To let a robot's base turn a little more than a full circle, its end stop travels: a dog on the turret pushes this slider along a fixed, level 35 mm bar until it meets a stop. Measured from the bar's axis, the dog's 24 mm thick tab lies from 6 mm below to 18 mm above, and its tip comes to 21 mm in front. The turret's rim turns 67 mm in front, and a flat track lies 28 mm below. Soft pads stand 120 mm either side of mid-travel, and the slider must move 90 mm each way. Behind each pad a steel tube, 51 mm outside and 43.8 mm inside, folds in an overrun at about 120 kN, with a first peak near 150. The dog then pushes 30 to 57 mm in front of the axis. The place is dusty and can't be greased. Yearly need: 60.

The travel between the pads leaves 60 mm of length, and I use all of it, because the dog pushes off the axis and tries to tilt the slider. Two dry PTFE-lined bushes, each 30 mm long, fill a 39 mm bore from end to end.

The block is sawn from 90 x 55 mm bright C45 flat bar, so only the bore needs machining. The bore is off-centre. It leaves 27 mm behind the axis and 27.5 mm above and below, which fully backs the 51 mm tube. In front the nose runs out 63 mm. That overlaps the dog's tab by 42 mm and still clears the rim by 4 mm.

The flat sole stands 0.5 mm above the track. A push along the bar can't turn the slider round it, but the nose's weight and the dog's rubbing across the end face can. After about 1 degree the sole meets the track, so the slider can't roll any further.

CAD program (build123d, mm):

```python
"""Stop slider, drawn at mid-travel. The origin is on the turret's axis at the floor, z is up and +x is the front; the bar's axis runs along y at x = -405, z = 276."""

import math
from typing import NamedTuple
from build123d import *

STOCK = 3  # on cast faces that are machined
SPOT = 1.5  # depth of the spot face under a screw's head on cast skin
PITCH = {3: 0.5, 4: 0.7, 5: 0.8, 6: 1, 8: 1.25, 10: 1.5, 12: 1.75, 16: 2, 20: 2.5, 24: 3}
TAP_DRILL = {3: 2.5, 4: 3.3, 5: 4.2, 6: 5, 8: 6.8, 10: 8.5, 12: 10.2, 16: 14, 20: 17.5, 24: 21}
POINT = 0.3
CUT = Mode.SUBTRACT


def facing(way, x=0, y=0, z=0):
    """A work plane that looks along an axis; on the four upright ones, v is up."""
    normal, across = {"+X": ((1, 0, 0), (0, 1, 0)), "-X": ((-1, 0, 0), (0, -1, 0)), "+Y": ((0, 1, 0), (-1, 0, 0)),
                      "-Y": ((0, -1, 0), (1, 0, 0)), "+Z": ((0, 0, 1), (1, 0, 0)), "-Z": ((0, 0, -1), (1, 0, 0))}[way]
    return Plane(origin=(x, y, z), x_dir=across, z_dir=normal)


def polar(r, angle):
    return r * math.cos(math.radians(angle)), r * math.sin(math.radians(angle))


SIDE = facing("-Y")


def outline(points):
    """A polygon; a third number rounds that corner."""
    face = Face(Wire.make_polygon([p[:2] for p in points]))
    for u, v, radius in (p for p in points if len(p) > 2):
        face = face.fillet_2d(radius, [min(face.vertices(), key=lambda corner: math.dist((corner.X, corner.Y), (u, v)))])
    return face


def box(u0, u1, v0, v1, radius=0):
    return outline([(u, v, radius) if radius else (u, v) for u, v in ((u0, v0), (u1, v0), (u1, v1), (u0, v1))])


def sector(r0, r1, start, end, radius=0):
    middle = (start + end) / 2
    with BuildSketch(mode=Mode.PRIVATE) as sketch:
        with BuildLine():
            ThreePointArc(polar(r1, start), polar(r1, middle), polar(r1, end))
            Line(polar(r1, end), polar(r0, end))
            ThreePointArc(polar(r0, end), polar(r0, middle), polar(r0, start))
            Line(polar(r0, start), polar(r1, start))
        make_face()
        if radius:
            fillet(sketch.vertices(), radius)
    return sketch.sketch.face()


def slab(at, shape, a, b, edge=0, mode=Mode.ADD):
    """A sketch extruded from a to b along the plane's normal, its rims rounded by edge."""
    with BuildPart(mode=Mode.PRIVATE) as plate:
        extrude(at.offset(a) * shape, amount=b - a, dir=at.z_dir)
        if edge:
            ends = plate.faces().sort_by(Axis(at.origin, at.z_dir))
            fillet(ends[0].edges() + ends[-1].edges(), edge)
    add(plate.part, mode=mode)


def side_slab(shape, y0, y1, edge=0, mode=Mode.ADD):
    slab(SIDE, shape, -max(y0, y1), -min(y0, y1), edge, mode)


class Flat(NamedTuple):
    """A machined pad, w by h about the plane's origin."""
    at: Plane
    w: float
    h: float
    high: float = STOCK


class Band(NamedTuple):
    """A machined pad between two radii and two angles about the plane's origin."""
    at: Plane
    r0: float
    r1: float
    start: float
    end: float
    high: float = STOCK


class Land(NamedTuple):
    """A seat for screws' heads on the back of a flange, from r0 out to its rim at r1: all round, or between two angles, where it runs out on the cutter's radius."""
    at: Plane
    r0: float
    r1: float
    angles: tuple = ()
    cutter: float = 40

    def shape(self):
        if not self.angles:
            return Face(Wire.make_circle(self.r1 + 1), [Wire.make_circle(self.r0)])
        start, end = self.angles
        with BuildSketch(mode=Mode.PRIVATE) as sketch:
            with Locations(*{polar(self.r0 + self.cutter, a) for a in self.angles}):
                Circle(self.cutter)
            if end > start:
                add(sector(self.r0, self.r0 + self.cutter, start, end))
        return sketch.sketch.face()


class Seat(NamedTuple):
    """A bore from a cored or drilled size; one that fits (H7, or N7 for a press) has a lead-in, which may hold an O-ring."""
    at: Plane
    d: float
    depth: float
    cored: float = 0
    fit: bool = True
    lead: float = 1

    def section(self):
        r = self.d / 2
        return [(0, -self.depth), (r, -self.depth), *([(r, -self.lead), (r + self.lead, 0)] if self.fit else [(r, 0)]), (0, 0)]


class Holes(NamedTuple):
    """Like holes on one face: "drill", "tap" (d is the thread, coarse unless `fine`) or "ream", with a counterbore `sunk` deep."""
    at: Plane
    points: list
    d: float
    depth: float
    kind: str = "drill"
    through: bool = False
    head: float = 0
    sunk: float = 0
    fine: float = 0

    @property
    def pitch(self):
        return self.fine or PITCH[self.d]

    @property
    def drilled(self):
        return self.depth + 3 * self.pitch if self.kind == "tap" and not self.through else self.depth

    @property
    def drill(self):
        return (self.d - self.fine if self.fine else TAP_DRILL[self.d]) if self.kind == "tap" else self.d - (0.2 if self.d < 13 else 0.5) if self.kind == "ream" else self.d

    def places(self):
        return [Plane(origin=self.at.from_local_coords(p), x_dir=self.at.x_dir, z_dir=self.at.z_dir) for p in self.points]

    def section(self):
        r = self.d / 2
        point = POINT * self.drill if self.kind != "tap" and not self.through else 0
        core = [(self.drill / 2, -self.drilled), (self.drill / 2, -self.depth)] if self.drilled > self.depth else [(self.drill / 2, -self.depth)] if point and self.kind == "ream" else []
        mouth = [(r, -self.sunk), (self.head / 2, -self.sunk), (self.head / 2, 0)] if self.sunk else [(r, 0)]
        return [(0, -self.drilled - point), *core, (r, -self.depth), *mouth, (0, 0)]

    def threads(self):
        return [{"male": False, "d": self.d, "pitch": self.pitch, "from": tuple(at.origin), "to": tuple(at.offset(-self.depth).origin)} for at in self.places()]


def machine(features):
    """Cuts faces and seats, then holes, from the piece that is being built."""
    faces, holes = [], []
    for feature in features:
        if isinstance(feature, Flat):
            faces.append(Solid.make_box(feature.w, feature.h, feature.high + 0.01, feature.at.shift_origin(feature.at.from_local_coords((-feature.w / 2, -feature.h / 2)))))
        elif isinstance(feature, Land):
            faces.append(Solid.extrude(feature.at * feature.shape(), feature.at.z_dir * (SPOT + 0.01)))
        elif isinstance(feature, Band):
            faces.append(Solid.extrude(feature.at * sector(*feature[1:5]), feature.at.z_dir * (feature.high + 0.01)))
        else:
            cutter = Solid.revolve(Face(Wire.make_polygon([(r, 0, z) for r, z in feature.section()])), 360, Axis.Z)
            if isinstance(feature, Holes):
                holes += [cutter.moved(at.location) for at in feature.places()]
            else:
                faces.append(cutter.moved(feature.at.location))
    for cutters in (faces, holes):
        if cutters:
            add(cutters, mode=CUT)


class Bearing(NamedTuple):
    name: str
    bore: float
    d: float
    width: float
    grams: int
    cup: float = 0  # width of a taper bearing's outer ring


SLIDER_BUSH = Bearing("wrapped bush, PTFE-lined, runs dry", 35, 39, 30, 52)
STOP_BAR = (-405, 276)
SLIDER_X = (-432, -342)
SLIDER_W = 2 * SLIDER_BUSH.width
SLIDER_H = 55
SLIDER_SEAT = Seat(facing("+Y", STOP_BAR[0], SLIDER_W / 2, STOP_BAR[1]), SLIDER_BUSH.d, SLIDER_W)

with BuildPart() as slider:
    side_slab(box(*SLIDER_X, STOP_BAR[1] - SLIDER_H / 2, STOP_BAR[1] + SLIDER_H / 2), -SLIDER_W / 2, SLIDER_W / 2)
    machine([SLIDER_SEAT])

result = slider.part
```
